- Tells two inductive switches that a lift has reached its lower or upper end.
- Datum: the moving plate's upper face when down; depths from the plate's front edge, in mm.
- The plate is 4 thick and travels up by 27.
- The switches are fixed, 8 in diameter, one above the other. Their faces lie 6 in front of the plate's edge, with centres 13 below and 25 above the datum.
- They are sure of steel up to 1.6 away. Each must see the flag at its own end of travel only.
- The plate offers two M3 threads, 10 apart, 7 behind its edge and centred on the switches.
- No load but vibration. Indoor air.
- 1,000 a year.

Inductive switches see steel at their full range and aluminium at much less, so the flag is mild steel, zinc plated against rust. It is a laser-cut strip, 2 mm thick and 20 wide, with a single bend.

The foot lies on the plate under two M3 screws. The other leg hangs down in front of the plate's edge, with its face 0.8 mm from the switches. That is half of their sure range, so play in the lift does not lose the signal.

The leg ends 15 mm below the plate's upper face. Down, it covers the lower switch's centre by 2 mm. Up, its flat face reaches the upper switch's centre just where the bend begins. The flag is 17 mm tall and the switches are 38 apart, so it never covers both. Its width, over twice the switch's, forgives sideways error.

The model, in build123d:

```python
"""Lift flag, drawn where it sits in the robot with the lift down.

The plate's upper face is at z = 191 and its front edge at y = -28; the front is toward -y, and the switches are centred on x = -115.
"""

import math
from build123d import *

def pair(x, y):
    return [(x, y), (-x, y)]


def shifted(spots, by):
    return [(u + by[0], v + by[1]) for u, v in spots]


SHEET = 2
CLEAR = {2.5: 2.9, 3: 3.4, 4: 4.5, 5: 5.5, 6: 6.6}
ROCKER_X = 115
LIFT_Z = 187
LIFT_T = 4
LIFT_TOP = LIFT_Z + LIFT_T
SWITCH_X = -ROCKER_X
SWITCH_Y = -41
SWITCH_NOSE = 7
FLAG_GAP, FLAG_Z, FLAG_SCREWS = 0.8, 176, shifted(pair(5, -21), (SWITCH_X, 0))  # the switches are sure of steel to 1.6
FLAG_Y = SWITCH_Y + SWITCH_NOSE + FLAG_GAP + SHEET / 2
FLAG_FOLD = ([(FLAG_Y, FLAG_Z), (FLAG_Y, LIFT_TOP + 1), (-15, LIFT_TOP + 1)], SHEET, "x")
CUT = Mode.SUBTRACT
VIEWS = {"z": (Plane.XY, Vector(0, 0, 1)), "y": (Plane.XZ, Vector(0, 1, 0)), "x": (Plane.YZ, Vector(1, 0, 0))}
CENTRE = [(0, 0)]


def outline(*corners):
    """A face through corners (u, v) or (u, v, radius)."""
    points, stops = [Vector(c[0], c[1]) for c in corners], []
    for k, (corner, p) in enumerate(zip(corners, points)):
        if len(corner) < 3 or not corner[2]:
            stops.append([p])
            continue
        a, b = (points[k - 1] - p).normalized(), (points[(k + 1) % len(points)] - p).normalized()
        half, r = math.acos(a.dot(b)) / 2, corner[2]
        stops.append([p + a * (r / math.tan(half)), p + (a + b).normalized() * (r / math.sin(half) - r), p + b * (r / math.tan(half))])
    edges = []
    for here, after in zip(stops, stops[1:] + stops[:1]):
        if len(here) == 3:
            edges.append(Edge.make_three_point_arc(*here))
        if (after[0] - here[-1]).length > 1e-6:
            edges.append(Edge.make_line(here[-1], after[0]))
    face = Face(Wire(edges))
    return face if face.normal_at().Z > 0 else -face


def circles(d, spots=CENTRE):
    return [Face(Wire.make_circle(d / 2, Plane((u, v, 0)))) for u, v in spots]


def seen(face, level, along):
    """A sketch laid square to that axis: (x, y) along z, (x, z) along y, (y, z) along x."""
    plane, way = VIEWS[along]
    return Pos(way * level) * (plane * face)


def pad(sketch, start, end, along="z", mode=Mode.ADD):
    """Extrudes one face or several between two levels."""
    faces = sketch if isinstance(sketch, list) else sketch.faces()
    extrude([seen(face, start, along) for face in faces], end - start, dir=VIEWS[along][1], mode=mode)


def holes(d, spots=CENTRE, start=-900, end=900, along="z"):
    pad(circles(d, spots), start, end, along, CUT)


def folded(fold, start, end):
    """Sheet along a middle line, with an inside radius of one thickness (two in spring strip)."""
    line, t, along = fold
    points = [Vector(*p) for p in line]
    ways = [(b - a).normalized() for a, b in zip(points, points[1:])]
    sides = {1: [], -1: []}
    for p, a, b in zip(points, ways[:1] + ways, ways + ways[-1:]):
        left, turn = Vector(-a.Y - b.Y, a.X + b.X) / (1 + a.dot(b)), a.cross(b).Z
        for side, corners in sides.items():
            q = p + left * (side * t / 2)
            corners.append((q.X, q.Y, bend_radius(t) + t * (side * turn < 0) if abs(turn) > 1e-6 else 0))
    pad(outline(*sides[1], *sides[-1][::-1]), start, end, along)


def bend_radius(t):
    return t if t > 1 else 2 * t


with BuildPart() as flag:
    folded(FLAG_FOLD, SWITCH_X - 10, SWITCH_X + 10)
    holes(CLEAR[3], FLAG_SCREWS)

result = flag.part
```
